- Moving half of a detent that holds a drone's folding arm open or folded. 120,000 a year.
- It slides along the hinge axis in the arm and must turn with the arm.
- Facing it: a hardened fixed cam, 9.2 mm across, with two grooves across its face through the axis, 136° apart. Each is 1 mm deep, with 35° flanks and a floor 0.6 mm wide.
- The arm swings about 122°, so it stops about 7° short of each groove's middle.
- Behind it: a coil spring, 6.6 mm outside and 4.6 mm inside, pushing with 38 N. Cam and spring must stay together while the arm is fitted.
- Around it: a bore of 7.15 mm with a keyway 4.3 mm wide and 9.2 mm across.
- Through it: a fixed 3 mm pin.
- It must resist at least 0.07 N m. Greased.

Small, hard, intricate and needed 120,000 times a year: that suits metal injection moulding. Stainless 420 can be hardened, here to 50 HRC, so the ridge keeps its edge on the steel grooves.

A single ridge crosses the face, 1.2 mm high with 35° flanks. It is higher than the groove is deep, so the flat faces never touch. Short of the groove's middle it bears at its outer ends, 4.5 mm from the axis: 38 N x tan 35° x 4.5 mm = 0.12 N m before friction, above the 0.07 asked.

The ridge's ends run on as lugs 4 mm wide, which slide in the keyway and carry that torque. The body is a disc 7 mm across and 2 mm thick. A 4.66 mm spigot behind it grips the spring's 4.6 mm bore, so the two go in as one. The 3.15 mm hole clears the pin.

The part in build123d (millimetres):

```python
"""Sliding cam. Keyed in the knuckle by the lugs at the ends of its ridge, and held in the spring by its spigot."""

import math
from build123d import *

DRAFT = 0.6
PIN_D = 3
CAM_D = 9.2
CAM_RISE = 1
CAM_FLANK = 35
SLIDE_D, SLIDE_LUG, SLIDE_Z, SLIDE_T = 7, 4, 3.52, 2
KNUCKLE_BORE_H = 12.4
SPRING_GRIP = 1
HINGE_SPRING = dict(wire=1, outer=6.6, active_coils=2.5, free_length=8.8, fitted_length=round(KNUCKLE_BORE_H - SLIDE_Z - SLIDE_T, 2))
LEAD_IN = 0.3
SUB, CUT_TO = Mode.SUBTRACT, Mode.INTERSECT
PLANES = {"x": lambda at: Plane.YZ.offset(at), "y": lambda at: Plane.XZ.offset(-at), "z": lambda at: Plane.XY.offset(at)}


def slope(degrees):
    return math.tan(math.radians(degrees))


def both(half):
    """An outline from its right half."""
    return [*half, *[(-p[0], *p[1:]) for p in reversed(half)]]


def outline_edges(points, plane, inset):
    """Lines and arcs round the points, with their corner radii, moved inward by inset."""
    spots = [Vector(p[0], p[1]) for p in points]
    turn = math.copysign(1, sum(a.cross(b).Z for a, b in zip(spots, spots[1:] + spots[:1])))
    corners = []
    for k, (spot, point) in enumerate(zip(spots, points)):
        a, b = (spot - spots[k - 1]).normalized(), (spots[(k + 1) % len(spots)] - spot).normalized()
        na, nb = Vector(-a.Y, a.X) * turn, Vector(-b.Y, b.X) * turn
        tip = spot + (na + nb) * (inset / (1 + na.dot(nb)))
        if len(point) < 3 or not point[2]:
            corners.append([tip])
            continue
        radius = max(point[2] - inset * math.copysign(1, a.cross(b).Z * turn), 0.2)
        half = math.acos(a.dot(b)) / 2
        leg = radius * math.tan(half)
        corners.append([tip - a * leg, tip + (b - a).normalized() * radius * (1 / math.cos(half) - 1), tip + b * leg])
    edges = []
    for corner, following in zip(corners, corners[1:] + corners[:1]):
        if len(corner) == 3:
            edges.append(Edge.make_three_point_arc(*map(plane.from_local_coords, corner)))
        edges.append(Edge.make_line(*map(plane.from_local_coords, (corner[-1], following[0]))))
    return edges


def outline(points, plane=Plane.XY, inset=0.0):
    return Wire(outline_edges(points, plane, inset))


def wall_face(low, high):
    """The face between two edges: a plane or a cone where they allow it, else ruled."""
    a, b, c, d = low @ 0, low @ 1, high @ 1, high @ 0
    if low.geom_type == GeomType.LINE and abs((b - a).cross(d - a).normalized().dot(c - a)) < 1e-8:
        return Face(Wire.make_polygon([a, b, c, d]))
    if low.geom_type == GeomType.CIRCLE:
        normal = (a - low.arc_center).cross(low % 0).normalized()
        if (high.arc_center - low.arc_center).cross(normal).length < 1e-8 and (low % 0 - high % 0).length + (low % 1 - high % 1).length < 1e-8:
            return Face.revolve(Edge.make_line(a, d), math.degrees(low.length / low.radius), Axis(low.arc_center, normal))
    return Face.make_surface_from_curves(low, high)


def ruled(*rings):
    """The solid through rings of edges."""
    walls = [wall_face(*edges) for low, high in zip(rings, rings[1:]) for edges in zip(low, high)]
    return Solid(Shell([Face(Wire(rings[0])), *walls, Face(Wire(rings[-1]))]))


class Pad(BasePartObject):
    """An outline extruded along an axis from a to b, narrowing by its draft."""

    def __init__(self, points, a, b, axis="z", draft=DRAFT, inset=0.0, mode=Mode.ADD):
        start, end = PLANES[axis](a), PLANES[axis](b)
        if draft:
            solid = ruled(outline_edges(points, start, inset), outline_edges(points, end, inset + abs(b - a) * slope(draft)))
        else:
            solid = Solid.extrude(Face(outline(points, start, inset)), end.origin - start.origin)
        super().__init__(solid, mode=mode)


class Boss(BasePartObject):
    """A round boss from its root a to its tip b, where it is d across."""

    def __init__(self, d, a, b, axis="z", draft=DRAFT, mode=Mode.ADD):
        start = PLANES[axis](a).origin
        plane, length = Plane(start, z_dir=PLANES[axis](b).origin - start), abs(b - a)
        solid = Solid.make_cone(d / 2 + length * slope(draft), d / 2, length, plane) if draft else Solid.make_cylinder(d / 2, length, plane)
        super().__init__(solid, mode=mode)


class Rod(Boss):
    """A plain cylinder from a to b."""

    def __init__(self, d, a, b, axis="z", mode=Mode.ADD):
        super().__init__(d, a, b, axis, 0, mode)


class Bore(Boss):
    """A hole from its mouth a to its floor b, where it is d across."""

    def __init__(self, d, a, b, axis="z", draft=0):
        super().__init__(d, a, b, axis, draft, SUB)


class Turned(BasePartObject):
    """A (radius, z) outline revolved about z."""

    def __init__(self, points, mode=Mode.ADD):
        super().__init__(Solid.revolve(Face(outline(points, Plane.XZ)), 360, Axis.Z), mode=mode)


ridge_h, spigot = CAM_RISE + 0.2, HINGE_SPRING["outer"] / 2 - HINGE_SPRING["wire"] + 0.03
with BuildPart() as part:
    Pad(both([(0.2, -ridge_h), (0.2 + ridge_h / slope(CAM_FLANK), 0), (SLIDE_LUG / 2, 0), (SLIDE_LUG / 2, SLIDE_T)]), -6, 6, "x", 0)
    Rod(CAM_D - 0.2, -2, 3, mode=CUT_TO)
    top = SLIDE_T + SPRING_GRIP
    Turned([(0, 0), (SLIDE_D / 2, 0), (SLIDE_D / 2, SLIDE_T), (spigot, SLIDE_T), (spigot, top - LEAD_IN), (spigot - 0.15, top), (0, top)])
    Bore(PIN_D + 0.15, -2, top)

result = part.part
```
